- Turns a large gear that steers one wheel of a mobile robot, back and forth over ±95° of wheel angle.
- Datum: the free lower end of the gearmotor's shaft.
- The shaft is 19 mm thick with a 6 mm key to DIN 6885, and has a 25 mm shoulder 40 mm above its end.
- The mating gear has 80 teeth of module 2.5 at 20°, lies 3 to 23 mm above the datum, and has its axis 125 mm away.
- Wheel torque: 170 N m rated, 400 N m at peak.
- A guard leaves a radius of 31 mm, and a floor 0.5 mm below the shaft's end.
- Greased, with some dust. 80 a year.

A centre distance of 125 mm with 80 teeth of module 2.5 leaves 20 teeth, a 50 mm pitch circle and 55 mm over the tips. At peak the tooth force is 400 N m / 0.1 m = 4 kN. On the gear's 20 mm face, with a form factor of 0.32, the root sees 250 MPa. Quenched and tempered 42CrMo4 bar takes that without later hardening, which would distort the bore.

The toothed part is 26 mm long, so it overlaps the gear by 3 mm at each side and forgives height errors. Above it a 38 mm hub, smaller than the 43.75 mm root circle, lets the hob run out and fills the shaft to its shoulder at 40 mm. An M5 set screw in the hub presses on the key. The keyway is broached through, and the teeth are thinned by 0.12 mm for backlash.

The model, in CadQuery:

```python
"""Steering pinion."""

import math
import cadquery as cq

LEAD = 0.5
MODULE = 2.5
PINION_TEETH = 20
GEAR_WIDTH = 20
GEAR_BOSS = 6
BACKLASH = 0.12
STEER_SHAFT = 19
STEER_KEY = 6
PINION_HUB = 38
PINION_LENGTH = 40
KEYWAY_TO = 12.3


def cos(degrees):
    return math.cos(math.radians(degrees))


def gear_section(teeth, z):
    """Involute teeth of 20 degrees, with a tooth on the x axis."""
    pitch = MODULE * teeth / 2
    base, root, tip = pitch * cos(20), pitch - 1.25 * MODULE, pitch + MODULE

    def involute(r):
        angle = math.acos(min(base / r, 1))
        return math.tan(angle) - angle

    def flank(r, side, k):
        angle = 2 * math.pi * k / teeth + side * ((math.pi * MODULE / 2 - BACKLASH) / (2 * pitch) + involute(pitch) - involute(r))
        return r * math.cos(angle), r * math.sin(angle)

    start = max(base, root)
    middle = start + (tip - start) * 0.45
    sketch = cq.Workplane("XY", origin=(0, 0, z)).moveTo(*flank(root, 1, -1))
    for k in range(teeth):
        sketch = sketch.lineTo(*flank(root, -1, k))
        if root < base:
            sketch = sketch.lineTo(*flank(base, -1, k))
        sketch = (
            sketch.threePointArc(flank(middle, -1, k), flank(tip, -1, k))
            .lineTo(*flank(tip, 1, k))
            .threePointArc(flank(middle, 1, k), flank(start, 1, k))
        )
        if root < base:
            sketch = sketch.lineTo(*flank(root, 1, k))
    return sketch.close()


hub = cq.Workplane("XY").circle(PINION_HUB / 2).extrude(PINION_LENGTH)
keyway = cq.Workplane("XY").box(KEYWAY_TO, STEER_KEY, PINION_LENGTH, centered=(False, True, False))  # DIN 6885
pinion_screw = cq.Workplane("YZ", origin=(PINION_HUB / 2, 0, PINION_LENGTH - 8)).circle(5 / 2).extrude(-9)

result = (
    gear_section(PINION_TEETH, 0)
    .extrude(GEAR_WIDTH + GEAR_BOSS)
    .union(hub)
    .faces(">Z")
    .workplane(origin=(0, 0, PINION_LENGTH))
    .hole(STEER_SHAFT)
    .faces(">Z")
    .edges(cq.selectors.RadiusNthSelector(0))
    .chamfer(LEAD)
    .cut(keyway)
    .cut(pinion_screw)
)
```
